This part holds both windings of a 400 V transformer on its core and carries the terminals. Datum: the core's centre-leg axis, with z = 0 at the window floor.

- **Core:** leg 50 mm wide (x) by 66 mm deep (y); windows 25 mm wide and 75 mm high. Above z = 75 a closing bar fills y ±33.
- **Coil:** 69.5 mm high and 92 × 114 mm outside. Sleeved leads leave upwards, 3.6 mm either side of each terminal's centre.
- **Terminals:** places at x ±7.5 and ±22.5. Each stands at z = 77.2 and hooks over a rail 1.6 mm thick, centred at y = −38.7, from z = 87.2 to 97.2. A notch in its foot takes a stop 3 mm high at y = −44 to −47.5. Each may be pulled 60 N forwards or up.

It must resist flame, run at about 100 °C, and stay put until a resin dip bonds it. Quantity: 10,000 a year.

Heat, flame and a thin wall under 400 V point to glass-filled PA6-GF30 V0, injection moulded. The mould halves form the bore; slides form the winding channel.

The bore drafts half a degree from both ends to a waist 0.5 mm over the leg. The tube wall is then 1.7 mm at the mouths and about 2 mm at the waist. Eight sharp ribs overlap the leg by 0.04 mm a side and crush on it, so the coil cannot shift before the dip.

At 74.5 mm it leaves 0.5 mm in the window. The flanges are 98 mm wide, 1 mm clear of each outer leg; the upper one has 3 mm slots for the leads.

A 1.6 mm wall, 24.5 mm high, screens the terminals from the closing bar. Ribs at 15 mm pitch tie the rail to it and end in the stops, which keep a pulled terminal from tilting. Front and back match, so the bobbin goes on the winder either way round.

The model, in CadQuery:

```python
"""Bobbin."""

import cadquery as cq
from math import radians, sqrt, tan

DRAFT = 0.5
SLOPE = tan(radians(DRAFT))
CORE_W = 150
STACK = 66
TONGUE = CORE_W / 3
BOBBIN_H, BORE_PLAY = 74.5, 0.5
CRUSH_W, CRUSH_L, CRUSH_PITCH, CRUSH = 1.2, 50, 30, 0.04  # crush ribs wedge the bore on the tongue for the dip
TUBE_W, TUBE_D, TUBE_CORNER = 54.6, 70.6, 2.5
FLANGE_W, FLANGE_D, TOP_FLANGE_D, FLANGE_T, FLANGE_CORNER = 98, 130, 125, 2.5, 14
LEDGE_W, LEDGE_H, LEDGE_T = 91, 24.5, 1.6
RAIL_Y, RAIL_TOP, RAIL_H, RAIL_T = 39.5, 22.7, 10, 1.6
RIB_PITCH, RIB_COUNT, RIB_T, LOW_RIB_T = 15, 6, 2, 1.4
RIB_Y = (TUBE_D - LEDGE_T) / 2
STOP_Y, STOP_D, STOP_H, STOP_LEAD = 44, 3.5, 3, 0.5  # holds a terminal's foot against tilting
LEAD_SLOT_W = 3
POLE_PITCH = 7.2
GROOVE_Z = 20
SEAT_H = RAIL_TOP - GROOVE_Z
RIB_XS = [(n - (RIB_COUNT - 1) / 2) * RIB_PITCH for n in range(RIB_COUNT)]


def trapezoids(xs, y, width, length, angle):
    """A row of trapezoids that stand on the line at y and point outward."""
    return cq.Sketch().push([(x, y + length / 2) for x in xs]).trapezoid(width, length, angle)


def tube():
    """The bobbin's tube; its sides are crowned by the draft of the mould's slides."""
    x, y = TUBE_W / 2, TUBE_D / 2
    return (
        cq.Workplane("XY")
        .polyline([(x, -y), (x + y * SLOPE, 0), (x, y), (-x, y), (-x - y * SLOPE, 0), (-x, -y)])
        .close()
        .extrude(BOBBIN_H)
        .edges("|Z")
        .edges(">Y or <Y")
        .fillet(TUBE_CORNER)
    )


def rail_ribs():
    """The ribs that carry the rail, before the seats of the terminals are cut from them."""
    end_x = (LEDGE_W - RIB_T) / 2
    return (
        cq.Workplane("XY", origin=(0, 0, BOBBIN_H - FLANGE_T / 2))
        .placeSketch(
            trapezoids(RIB_XS, RIB_Y, RIB_T, STOP_Y + STOP_D - RIB_Y, 90 - DRAFT),
            trapezoids((-end_x, end_x), RIB_Y, RIB_T, RAIL_Y - RAIL_T / 2 - RIB_Y, 90 - DRAFT),
        )
        .extrude(RAIL_TOP + FLANGE_T / 2, taper=DRAFT)
    )


def crush_ribs():
    """Two sharp ribs on each face of the bore, with a lead-in at their ends."""
    diagonal = CRUSH_W * sqrt(2)
    across = diagonal - 2 * CRUSH
    return (
        cq.Workplane("XY", origin=(0, 0, (BOBBIN_H - CRUSH_L) / 2))
        .rarray(TONGUE + across, CRUSH_PITCH, 2, 2)
        .polygon(4, diagonal)
        .rarray(CRUSH_PITCH, STACK + across, 2, 2)
        .polygon(4, diagonal)
        .extrude(CRUSH_L)
        .edges("#Z")
        .chamfer(CRUSH_W / 3)
    )


root, edge, low_edge = TUBE_D / 2, TOP_FLANGE_D / 2, FLANGE_D / 2
fall = (edge - root) * SLOPE
deck = BOBBIN_H - fall
face, stop = RAIL_Y - RAIL_H * SLOPE, SEAT_H + STOP_H

flanges = (
    cq.Workplane("YZ")
    .polyline([(0, 0), (low_edge, 0), (low_edge, FLANGE_T - low_edge * SLOPE), (0, FLANGE_T)])
    .close()
    .polyline([
        (0, BOBBIN_H - FLANGE_T), (edge, BOBBIN_H - FLANGE_T + edge * SLOPE), (edge, BOBBIN_H - fall),
        (root, BOBBIN_H), (0, BOBBIN_H),
    ])
    .close()
    .extrude(FLANGE_W / 2, both=True)
    .edges("|Z")
    .edges("not <Y")
    .fillet(FLANGE_CORNER)
)

# lead slots, LEAD_SLOT_W wide at the flange's edge
slot_xs = [
    (n - (RIB_COUNT - 3) / 2) * RIB_PITCH + pole
    for n in range(RIB_COUNT - 2)
    for pole in (-POLE_PITCH / 2, POLE_PITCH / 2)
]
slot_root_w = LEAD_SLOT_W - 2 * (edge - root) * SLOPE
lead_slots = (
    cq.Workplane("XY", origin=(0, 0, deck))
    .placeSketch(trapezoids(slot_xs, root, slot_root_w, edge - root, 90 + DRAFT))
    .extrude(FLANGE_T, both=True)
)

# wall against the yoke
wall = (
    cq.Workplane("XY", origin=(0, root - LEDGE_T / 2, deck))
    .rect(LEDGE_W, LEDGE_T)
    .extrude(LEDGE_H + fall, taper=DRAFT)
)

# the terminals' seats, between rail and stops
seats = (
    cq.Workplane("YZ", origin=(0, 0, BOBBIN_H))
    .polyline([
        (face + GROOVE_Z * SLOPE, SEAT_H), (STOP_Y - STOP_H * SLOPE, SEAT_H), (STOP_Y, stop - STOP_LEAD),
        (STOP_Y + STOP_LEAD, stop), (edge, stop), (edge, RAIL_TOP), (face, RAIL_TOP),
    ])
    .close()
    .extrude(LEDGE_W / 2, both=True)
)

# low ribs between the slots, on which the terminals stand
low_ribs = (
    cq.Workplane("XY", origin=(0, 0, deck))
    .placeSketch(trapezoids(RIB_XS, root, LOW_RIB_T, edge - root - RIB_T, 90 - DRAFT))
    .extrude(SEAT_H + fall)
)

# terminal rail
rail = (
    cq.Workplane("XY", origin=(0, RAIL_Y - RAIL_T / 2, BOBBIN_H + RAIL_TOP - RAIL_H))
    .rect(LEDGE_W, RAIL_T)
    .extrude(RAIL_H, taper=DRAFT)
)

# the bore narrows from both ends to the middle
mouth = BORE_PLAY + BOBBIN_H * SLOPE
bore = (
    cq.Workplane("XY")
    .rect(TONGUE + mouth, STACK + mouth)
    .extrude(BOBBIN_H / 2, taper=DRAFT)
    .mirror("XY", (0, 0, BOBBIN_H / 2), union=True)
)

result = (
    flanges
    .cut(lead_slots)
    .union(wall)
    .union(rail_ribs())
    .cut(seats)
    .union(low_ribs)
    .union(rail)
    .mirror("XZ", union=True)
    .union(tube())
    .cut(bore)
    .union(crush_ribs())
)
```
